A robot's 4.5 kg battery drops out through an opening in its base plate. Design what closes that opening and carries the pack.

The opening is 152 mm long and 142 mm wide. Around it the plate has four M5 threads, 58 mm ahead of and behind its centre and 78 mm to each side. The pack stands on a foam pad, 76 mm long and 122 mm wide, squeezed into a 2 mm gap above the plate's underside. Over door sills, pack and foam press down with 150 N.

The plate's underside is 34 mm above the floor. Nothing, screw heads included, may hang lower than 25 mm. Service staff handle the piece by hand from below, on wiped floors that may be damp. 4,000 a year.

A flat plate does this job, since the pack's load is small and there are only 9 mm of height. It is laser-cut from 3 mm S235, 164 x 168 mm, and so laps the opening by 6 mm at its ends and 13 mm at its sides, where the screws stand.

Between the screw rows, 156 mm apart, 150 N spread over the pad's 122 mm bends the plate with 3.6 N m. Over its 164 mm length that is 14.5 MPa. With button heads of 2.75 mm it hangs 5.75 mm below the base plate.

The holes are 5.5 mm and the corners have a radius of 8 mm. Tumbling breaks the cut edges for the hands that hold it, and zinc keeps off damp.

The model, in CadQuery:

```python
"""Battery door. X forward, Y to the left; the origin is on the floor, 3 mm ahead of the opening's centre."""

import cadquery as cq

PLATE_Z = 34
BATTERY_X = -3
DOOR = (164, 168, 3)
CLEAR = {3: 3.4, 4: 4.5, 5: 5.5, 6: 6.6}
SIDES = (1, -1)


def both(*points):
    """Points (x, y) and their twins on the right."""
    return [(x, side * y) for x, y in points for side in SIDES]


DOOR_SCREWS = both((BATTERY_X - 58, 78), (BATTERY_X + 58, 78))


def level(z):
    return cq.Workplane("XY", origin=(0, 0, z))


door = (
    level(PLATE_Z - DOOR[2])
    .center(BATTERY_X, 0)
    .rect(*DOOR[:2])
    .extrude(DOOR[2])
    .edges("|Z")
    .fillet(8)
)
screw_holes = (
    level(PLATE_Z - DOOR[2])
    .pushPoints(DOOR_SCREWS)
    .circle(CLEAR[5] / 2)
    .extrude(DOOR[2])
)

result = door.cut(screw_holes)
```
